In a forearm prosthesis this part joins the elbow's pull cord to the hand's and houses the spring that limits their pull. Measure from the axis of a 4 × 20 mm steel cross pin, z toward the elbow: the hand's cord is hitched to the pin, and a plunger, 13 mm across with an 8.4 mm stem ending at z = 9, rests on it. The spring, 12.6 mm outside and 9 mm inside, fills z = 4.5 to 74.5; the plunger must stop after 23 mm, at 200 N. The part slides in two fixed nylon rings at z = 15.5 to 19.5 and 65.5 to 69.5, bored 16.4 mm with two opposite slots 3 mm wide and 18.2 mm across, and must stop at the first ring after 11 mm. A twin runs beside it, its axis 16.4 mm away at the closest. Sweat gets in; 300 are needed a year.

The part is a long cup with an inner stop, which sintered PA12 gives in one piece without a mould. The body is 15.8 mm across and 81.5 mm long, with 0.3 mm of play in the rings. Its 13.4 mm bore leaves a 1.2 mm wall, which 200 N stretches at only 3.6 MPa.

The head is 9 mm long and 20.6 mm across along the pin, so it can't enter the ring, and stops there. It holds about 3.3 mm of the pin on each side: 200 N ÷ (2 × 3.3 × 4 mm) = 7.6 MPa. The pin is a press fit in a reamed seat. Across the pin the head is only 15.8 mm wide, to pass the twin, and two ribs in the rings' slots keep it from turning its long side that way.

A 6.4 mm tube inside the spring begins at z = 32 and stops the stem after 23 mm. Its 4 mm bore, countersunk at the elbow end, lets the cord in.

CAD program (OpenSCAD, mm):

```openscad
/* Spring barrel. The elbow's cord is knotted in the plunger, and the hand's is hitched to the cross pin. Up to the spring's fitted force all
moves as one; beyond it the plunger gives way, so that no bend of the elbow overloads the hand.
Here Z runs toward the elbow from the head's open face, so the cross pin's axis, from which the brief measures, lies at z = 4.5. */

$fn = 96;

BARREL_L = 81.5;
BARREL_D = 15.8;
BARREL_BORE = 13.4;
BARREL_END = 2.5;
BARREL_HEAD = 9;
BARREL_PIN = [4, 20];
BARREL_KEY = [2.4, 17.6];
PLUNGER_STEM = [8.4, 7];
PLUNGER_Z = (BARREL_HEAD + BARREL_PIN[0]) / 2;
PLUNGER_STROKE = 23;  // it takes more cord than the whole elbow draws
STOP_TUBE = [6.4, 4];
PRESS = 0.03;

END_CHAMFER = 0.5;
BORE_CHAMFER = 0.3;
eps = 0.01;

stop = PLUNGER_Z + PLUNGER_STEM[1] + PLUNGER_STROKE;
sink = (STOP_TUBE[0] - STOP_TUBE[1]) / 2;

// extrudes a convex outline, with a chamfer around its top
module chamfered_extrude(height, chamfer) {
    hull() {
        linear_extrude(height - chamfer) children();
        linear_extrude(height) offset(delta = -chamfer) children();
    }
}

module body() {
    chamfered_extrude(BARREL_L, END_CHAMFER) circle(d = BARREL_D);
    chamfered_extrude(BARREL_L, END_CHAMFER) square(BARREL_KEY, center = true);
}

module head() {
    y = (BARREL_PIN[1] + 0.6 - BARREL_D) / 2;
    linear_extrude(BARREL_HEAD)
        hull()
            for (side = [-1, 1])
                translate([0, side * y]) circle(d = BARREL_D);
}

module bore() {
    translate([0, 0, -eps])
        cylinder(d = BARREL_BORE, h = BARREL_L - BARREL_END + eps);
    translate([0, 0, -eps])
        cylinder(r1 = BARREL_BORE / 2 + BORE_CHAMFER + eps, r2 = BARREL_BORE / 2, h = BORE_CHAMFER + eps);
}

module cord_hole() {
    translate([0, 0, stop - eps])
        cylinder(d = STOP_TUBE[1], h = BARREL_L - stop + 2 * eps);
    translate([0, 0, BARREL_L - sink])
        cylinder(r1 = STOP_TUBE[1] / 2, r2 = STOP_TUBE[0] / 2 + eps, h = sink + eps);
}

module barrel() {
    difference() {
        union() {
            difference() {
                union() {
                    body();
                    head();
                }
                bore();
            }
            translate([0, 0, stop])
                cylinder(d = STOP_TUBE[0], h = BARREL_L - stop);
        }
        cord_hole();
        translate([0, 0, BARREL_HEAD / 2])
            rotate([90, 0, 0])
                cylinder(d = BARREL_PIN[0] - PRESS, h = 2 * BARREL_D, center = true);
    }
}

barrel();
```
